The operator's controls on an indoor screw feeder sit in an upright panel, 400 a year, at the front edge of a 10 mm base plate, in a cover 247 mm wide and up to z 198.5 inside. With x right from the middle and z up from the plate's underside, it takes a 22 mm alarm at x −100, z 158; an M8 potentiometer at −100, 100 with a tab 11.5 mm to its right; M12 sockets at −100, 67 and 43; a counter (cut-out 45 x 22.5 mm, clips 1.55 mm behind its bezel) at −14, 161.5; a 40 mm gauge at 75, 158 with three M2 screws on a 52 mm circle, one of them straight above its middle; an M12 needle valve at 75, 100; and a hand-turned M30 regulator at 75, 44. The plate's M4 threads are at x ±75, z 5, and a lip behind the panel's top has slots for two M4 weld studs on the panel's back, at x ±45, z 183. As the feeder runs on 230 V, a third stud, at −50, 37, takes the panel's earth lead.

Eight devices sit in this panel, so it is mostly a pattern of accurate holes: laser-cut DC01 sheet, bent and powder coated. The counter's clips set the thickness, and the coat counts: with 0.1 mm on each face, 1.5 mm sheet like the cover's would be 1.7 mm thick, 0.15 mm too much for the clips to snap out behind it. So the panel is of 1.25 mm sheet, which is 1.45 mm coated and leaves the clips 0.1 mm of play. In the program that is `PANEL_T`; `SHEET` is the cover's thickness, from which its inside is worked out.

The panel is 246 mm wide and 198 mm high, which leaves 0.5 mm to the cover at each side and at the top. Side flanges 12 mm deep stiffen the upright edges against the push and twist of hands on the knobs. They are cut away over the lowest 10 mm, so that they stand on the base plate while the face laps its edge. The top is held from behind by nuts on two weld studs, and needs no screw holes in the face. These studs and the one for the earth lead are not in the program; they are welded on by capacitor discharge, which leaves the face unmarked, and masked while the panel is coated.

Sockets and counter fit closely, so their cut-outs are 0.2 mm larger, 12.4 mm and 45.2 x 22.7 mm, to leave room for the coat. A 3 mm hole beside the potentiometer takes its tab, without which the body could turn with the knob.

The part in OpenSCAD (millimetres):

```openscad
// Front panel.

$fn = 96;
eps = 0.01;

SIDES = [-1, 1];
CLEAR_M2 = 2.4;  // ISO 273 medium
CLEAR_M4 = 4.5;
POWDER_ROOM = 0.2;  // by which a close cut-out is cut larger, for its coat
WIDTH = 250;
HEIGHT = 200;
BASE_Z = 75;
BASE_T = 10;
SHEET = 1.5;  // the cover's
PANEL_T = 1.25;  // 1.45 coated, for the counter's clips; also the inside radius of the panel's bends
DECK = BASE_Z + BASE_T;
TOP = BASE_Z + HEIGHT;
INSIDE = WIDTH / 2 - SHEET;
PANEL_GAP = 0.5;
PANEL_FLANGE = 12;
ROOF = TOP - SHEET;
EDGE_SCREW_Z = BASE_Z + BASE_T / 2;
PANEL_SCREW_X = 75;
LEFT_ROW = -100;
RIGHT_ROW = 75;
ALARM = [LEFT_ROW, 233];
DIAL = [LEFT_ROW, 175];
SOCKETS = [[LEFT_ROW, 142], [LEFT_ROW, 118]];
GAUGE = [RIGHT_ROW, 233];
NEEDLE = [RIGHT_ROW, 175];
REGULATOR = [RIGHT_ROW, 119];
COUNTER = [-14, 236.5];
COUNTER_CUT = [45, 22.5];  // IEC 61554, 48 x 24
ALARM_HOLE = 22.5;  // IEC 60947-5-1
POT_HOLE = 8.3;
POT_TAB = 11.5;
SOCKET_HOLE = 12.2;
NEEDLE_HOLE = 12.5;
REGULATOR_HOLE = 30.5;
GAUGE_HOLE = 41;
GAUGE_CIRCLE = 52;

function ring_of(diameter, count, start = 0, centre = [0, 0]) =
    [for (k = [0 : count - 1])
        centre + diameter / 2 * [cos(start + 360 * k / count), sin(start + 360 * k / count)]];

// Round holes in a sketch.
module holes(places, d) {
    for (p = places) translate(p) circle(d = d);
}

// An upright outline with its top at y = 0 and its two top corners rounded.
module arch(half_width, bottom, r) {
    hull() {
        for (s = SIDES) translate([s * (half_width - r), -r]) circle(r);
        translate([-half_width, bottom]) square([2 * half_width, -r - bottom]);
    }
}

// The section of the sheet: a face with a flange folded down at each side.
module folded(half_width, flange, t) {
    difference() {
        arch(half_width, -flange, 2 * t);
        translate([0, -t]) arch(half_width - t, -flange + t - eps, t);
    }
}

// An end panel, face at z = 0, y as the height over the floor, which is 75 more than that over the base plate's underside; its side flanges stand on the base plate.
module panel_blank(t) {
    half_width = INSIDE - PANEL_GAP;
    top = ROOF - PANEL_GAP;
    difference() {
        translate([0, top, 0]) rotate([90, 0, 0])
            linear_extrude(top - BASE_Z) folded(half_width, PANEL_FLANGE, t);
        for (s = SIDES) mirror([s < 0 ? 1 : 0, 0, 0])
            translate([half_width - 2 * t, BASE_Z - eps, -PANEL_FLANGE - eps])
                cube([2 * t + PANEL_GAP, DECK - BASE_Z + eps, PANEL_FLANGE + 2 * eps]);
        translate([0, 0, -t - eps]) linear_extrude(t + 2 * eps)
            holes([for (s = SIDES) [s * PANEL_SCREW_X, EDGE_SCREW_Z]], CLEAR_M4);
    }
}

module cut_outs() {
    holes([ALARM], ALARM_HOLE);
    holes([DIAL], POT_HOLE);
    holes([DIAL + [POT_TAB, 0]], 3);
    holes(SOCKETS, SOCKET_HOLE + POWDER_ROOM);
    holes([GAUGE], GAUGE_HOLE);
    holes(ring_of(GAUGE_CIRCLE, 3, 90, GAUGE), CLEAR_M2);
    holes([NEEDLE], NEEDLE_HOLE);
    holes([REGULATOR], REGULATOR_HOLE);
    translate(COUNTER)
        square([for (size = COUNTER_CUT) size + POWDER_ROOM], center = true);
}

difference() {
    panel_blank(PANEL_T);
    translate([0, 0, -PANEL_T - eps]) linear_extrude(PANEL_T + 2 * eps) cut_outs();
}
```
